Sheet is pushed against this stop with up to 500 N before it is folded, and its edge may droop below the table. Distances count from the stop face and the table's level: a carrying bar begins 125 mm behind, reaches from 3 to 23 mm up and has two holes for M6 screws, 16 mm apart and 13 mm up, while the table has a channel 36 mm wide and 9 mm deep for the stop. In its foremost place the stop goes under a clamping finger that can be shifted 5 mm forward or back; in the middle its back rises at 48° from a point 6.6 mm in front of the face and 0.6 mm up, and its stem has its lowest corner 45 mm behind and 25 mm up; with 13 to a machine, 780 are needed each year.

Low in front and strong at the heel: the stop is a wedge, 30 mm wide, with 3 mm of air on either side in its channel.

Its face starts 7 mm below the table, where it still catches a drooping edge and clears the channel's floor by 2 mm. It ends 6 mm above the table. There the finger's back is 1.7 mm in front at mid setting; if it is set further back, the gauge must follow. From there the top climbs at about 10° and passes 11 mm below the stem's corner.

The last 30 mm have the bar's full height, up to 23 mm. They give it a flat heel and enough metal for two M6 threads 13 mm deep.

Sheet edges would soon notch soft steel. I use C45, which can be induction-hardened at the face alone, while the threads stay tough. The wedge is milled round from the side in one pass of the outline, then blackened.

The part in CadQuery (millimetres):

```python
"""Gauge stop. Thin enough to pass under the stems; origin in its stop face, level with the table."""

import cadquery as cq

FOLD_Z = 900
PITCH = {3: 0.5, 4: 0.7, 5: 0.8, 6: 1, 8: 1.25, 10: 1.5, 12: 1.75, 16: 2, 20: 2.5}
CORE = {3: 2.5, 4: 3.3, 5: 4.2, 6: 5, 8: 6.8, 10: 8.5, 12: 10.2, 16: 14, 20: 17.5}  # tap drills
STOP_REACH = 125
STOP_W = 30
STOP_SCREWS = (-8, 8)
STOP_DIP = 7
BAR_T = 20
BAR_Z = FOLD_Z + 3


def tap(places, d, depth):
    """A blind thread, drilled three pitches deeper."""
    return places.cboreHole(CORE[d], d, depth, depth + round(3 * PITCH[d]))


top = BAR_Z + BAR_T - FOLD_Z
p = (
    cq.Workplane("YZ")
    .polyline([(0, -STOP_DIP), (STOP_REACH, -STOP_DIP), (STOP_REACH, top), (STOP_REACH - 30, top), (0, 6)])
    .close()
    .extrude(STOP_W / 2, both=True)
)
screws = (
    p.faces(">Y")
    .workplane(origin=(0, STOP_REACH, top - BAR_T / 2))
    .pushPoints([(x, 0) for x in STOP_SCREWS])
)
result = tap(screws, 6, 13)
```
